A frameless motor drives each large joint of a robot arm. Its magnet ring needs a carrier on the motor shaft. Datum: the rear end of the bearing boss, z = 0, positive towards the back.

- Magnet ring: 33 mm bore, 14 mm long, from z = -12 to 2, bonded on.
- Bearing boss: fixed, 24 mm across, ends at z = 0. It lies inside the magnet ring and must not be touched.
- Shaft: 10 mm, with a flat 0.4 mm deep and 4 mm wide centred at z = 6.5. Its full diameter ends at z = 9.5.
- A 1 mm shim on the rear bearing's inner ring gives the axial stop, at z = 1.
- Housing wall: from z = 8, with a 20 mm hole.
- Duty: 0.8 N m peak, 2,000 rpm. The carrier must come off the shaft for service.
- Three joints an arm, 120 pieces a year.

The bearing boss fills the middle of the magnet ring, so the carrier has to reach over it like a bell and grip the shaft behind it. I turn it from 6061-T6, which keeps the spinning mass low.

The bell is 32.97 mm outside, which leaves a thin bond line in the 33 mm ring, and 26 mm inside, which clears the fixed boss by 1 mm all round. A 36 mm collar, 1.5 mm thick, stops the magnet ring at z = 2, so the fitter needs no gauge when bonding it.

The bell's floor rests on the shim at z = 1. Behind it an 18 mm neck runs to z = 9.5 and passes through the wall's 20 mm hole with 1 mm to spare.

One M3 set screw at z = 6.5 bears on the shaft's flat. At 0.8 N m the force at the shaft's surface is 0.8 / 0.005 = 160 N. Loosening that screw frees the hub.

The part in FreeCAD (millimetres):

```python
"""Large rotor hub. Here z = 0 is the housing's front face and z points to the gear's output, so the brief's z = 0 lies at z = -53.4, and its z runs the other way."""

import FreeCAD as App
import Part
from FreeCAD import Vector

SLIP = 0.03  # play of pilots and bonded seats
GEAR_17 = dict(name="strain wave reducer, cup component set 17, 100 to 1, 24 N m, with 48 h6 pilots", wide=6.5, cup=21.4)
MOTOR_60 = dict(name="frameless torque motor 60 x 10, bore 33, 0.5 N m, Hall sensors", stack=10, head=4.5, bore=33)
OVERHANG = 2
ROLLER_30 = dict(name="crossed roller bearing 30 x 55 x 10, split outer ring, 8.36 kN", wide=10)
BALL_6800 = dict(name="deep groove ball bearing 6800-2RS C3, 10 x 19 x 5", bore=10)
FRICTION_SHIM = 0.15  # between cup and hub, where six M3 hold 85 N m with it; and on both sides of the roller bearing's inner ring, where six M4 hold 190
CUP_RELIEF = 0.65  # with the shim and the cup's own step, 1 mm for its floor to flex
WINDING_ROOM = 1  # round the end windings, and twice that to the steel screw heads
RING = dict(pilot=1)  # the black joint rings

# A drive's stations along its axis, from the output back to the board.
ring = 10
collar_thick = 3.2
bell = 26
roller_top = ring + RING["pilot"]
roller_low = roller_top - ROLLER_30["wide"]
cup_seat = roller_low - collar_thick - CUP_RELIEF
cup_end = cup_seat - FRICTION_SHIM
spline_front = cup_end - GEAR_17["cup"]
spline_back = spline_front - GEAR_17["wide"]
flange_back = spline_back - 3
stack_front = flange_back - 3 - 2 * WINDING_ROOM - MOTOR_60["head"]
stack_back = stack_front - MOTOR_60["stack"]
rotor_back = stack_back - OVERHANG
set_screw = rotor_back - 4.5
tail = rotor_back - 7.5

top = stack_front + OVERHANG
flange_low = rotor_back - 1.5
bell_floor = stack_back - 1
edge = 0.3

seat_r = (MOTOR_60["bore"] - SLIP) / 2
flange_r = (MOTOR_60["bore"] + 3) / 2
collar_r = (BALL_6800["bore"] + 8) / 2
bell_r = bell / 2
bore_r = (BALL_6800["bore"] + SLIP) / 2

# The outside and the inside as points (r, z), with a chamfer on every edge that stands out.
outside = [
    (seat_r - edge, top),
    (seat_r, top - edge),
    (seat_r, rotor_back),
    (flange_r - edge, rotor_back),
    (flange_r, rotor_back - edge),
    (flange_r, flange_low + edge),
    (flange_r - edge, flange_low),
    (collar_r, flange_low),
    (collar_r, tail + edge),
    (collar_r - edge, tail),
]
inside = [
    (bell_r + edge, top),
    (bell_r, top - edge),
    (bell_r, bell_floor),
    (bore_r + edge, bell_floor),
    (bore_r, bell_floor - edge),
    (bore_r, tail + edge),
    (bore_r + edge, tail),
]
points = [Vector(r, 0, z) for r, z in outside + inside[::-1]]
section = Part.Face(Part.makePolygon(points + points[:1]))
rotor_hub = section.revolve(Vector(0, 0, 0), Vector(0, 0, 1), 360)

# M3 set screw, tapped through; threads are plain, at their major diameter.
thread = 4.5
lead = 1
rotor_hub_hole = Part.makeCylinder(3 / 2, thread + lead, Vector(collar_r - thread, 0, set_screw), Vector(1, 0, 0))

result = rotor_hub.cut(rotor_hub_hole)
Part.show(result)
```
